One flat-wound roll supplies half of a 280 Ah lithium iron phosphate cell, so its cathode must give at least 140 Ah. Our coating yields 25 Ah per square metre of face; the foil with both coats is 0.16 mm thick.

It is wound with an anode, 0.124 mm thick and 185 mm high, and two separators, 0.016 mm thick and 188 mm high, on a flat mandrel that leaves a 1 mm eye. The anode must overhang the cathode at top and bottom, and cover its last turn. The finished roll may be 34 mm thick and 170 mm long.

Its current, 70 A daily and 140 A at most, goes to an aluminium connector whose underside is 4.8 mm above the separators. Seen from the roll's middle plane, the connector reaches from 9.8 mm on the inner side to 14.2 mm on the outer, and is 61.5 mm long, from 15 to 76.5 mm off the middle of the roll's length. Build 2,000,000 a year.

Each turn adds 0.316 mm to the radius. With a 137 mm straight, 48 turns are 15.6 m long. At 182 mm high, both faces give 15.6 x 0.182 x 2 x 25 = 142 Ah. Without the last turn it would be under 139, so 48 it is. The height leaves the anode 1.5 mm of overhang at each edge.

The coated aluminium foil is notched along its bare edge and wound together with the other three webs. Every turn has its own tab, 52 mm wide, so current never has to run the length of the foil. The 48 tabs of 0.015 mm make a bundle 0.72 mm thick: 37 mm2, or 1.9 A/mm2 at 70 A and 3.7 A/mm2 at 140 A.

The tabs rise 0.8 mm clear of the separators, gather toward the roll's outer face, and fold back under the connector on a 1 mm inside radius. The fold is slack that lets the roll lie open while its tabs are welded.

CAD program (CadQuery, mm):

```python
"""Right cathode."""

import cadquery as cq

HEIGHT = 204.5
FILM = 0.1
PATCH_T = 0.3
FLOOR = 1
LID_T = 3.5
FLANGE_T = 3
INS_T = 1.5
TURNS = 48
CATHODE_T, ANODE_T, SEPARATOR_T = 0.16, 0.124, 0.016  # foils with both coats; film
AL_FOIL = 0.015
CATHODE_H = 182
ROLL_H = 188
EYE, STRAIGHT = 1, 137  # what is left of the flat mandrel
TURN_T = CATHODE_T + ANODE_T + 2 * SEPARATOR_T
INNER_LAPS = [EYE / 2 + turn * TURN_T for turn in range(TURNS + 1)]
ANODE_LAPS = [r + SEPARATOR_T for r in INNER_LAPS]
OUTER_LAPS = [r + ANODE_T for r in ANODE_LAPS]
CATHODE_LAPS = [r + SEPARATOR_T for r in OUTER_LAPS[:-1]]
ROLL_T = 2 * (OUTER_LAPS[-1] + SEPARATOR_T)
SPACER_T = 0.5
LINK_T = 1.5
TAB_W, TAB_Y, TAB_TIP, TAB_RISE, TAB_R = 52, 42, 10, 0.8, 1
CAN_FOOT = 2 * FILM
LID_TOP = HEIGHT - PATCH_T - FILM
LID_UNDER = LID_TOP - LID_T
FLANGE_TOP = LID_UNDER - INS_T
POST_FOOT = FLANGE_TOP - FLANGE_T
LINK_UNDER = POST_FOOT - LINK_T
SPACER_TOP = CAN_FOOT + FLOOR + SPACER_T
ROLL_MID = SPACER_TOP + FILM + SEPARATOR_T + ROLL_H / 2


def lap(r, t, height):
    """One turn of a web round the flat mandrel."""
    return (
        cq.Workplane("XY", origin=(0, 0, -height / 2))
        .slot2D(STRAIGHT + 2 * (r + t), 2 * (r + t), 90)
        .slot2D(STRAIGHT + 2 * r, 2 * r, 90)
        .extrude(height)
    )


def electrode(laps, t, foil, height, tab_y):
    """The tabs of all turns rise clear of the separator, gather toward the roll's outer face and fold in under the connector."""
    tabs, bundle = [r + (t - foil) / 2 for r in laps], len(laps) * foil
    tip, back = TAB_TIP - ROLL_T / 2, tabs[-1] + foil
    knee, top = ROLL_H / 2 + TAB_RISE, LINK_UNDER - ROLL_MID
    side = (0, tab_y + TAB_W / 2, 0)
    gathered = (
        cq.Workplane("XZ", origin=side)
        .polyline([(tabs[0], knee), (back, knee), (back, top), (tip, top), (tip, top - bundle),
                   (back - bundle, top - bundle), (back - bundle, knee + bundle), (tabs[0], knee + foil)])
        .close()
        .extrude(TAB_W)
        .edges("|Y").edges(">>X[-2]").fillet(TAB_R)
        .edges("|Y and >X and >Z").fillet(TAB_R + bundle)
    )
    risers = (
        cq.Workplane("XZ", origin=side)
        .pushPoints([(x + foil / 2, (height / 2 + knee) / 2) for x in tabs])
        .rect(foil, knee - height / 2)
        .extrude(TAB_W)
    )
    web = cq.Workplane("XY").newObject([lap(r, t, height).val() for r in laps])
    return gathered.union(risers).union(web)


def make_right_cathode():
    """LiFePO4 on both sides of aluminium foil."""
    return electrode(CATHODE_LAPS, CATHODE_T, AL_FOIL, CATHODE_H, TAB_Y)


result = make_right_cathode()
```
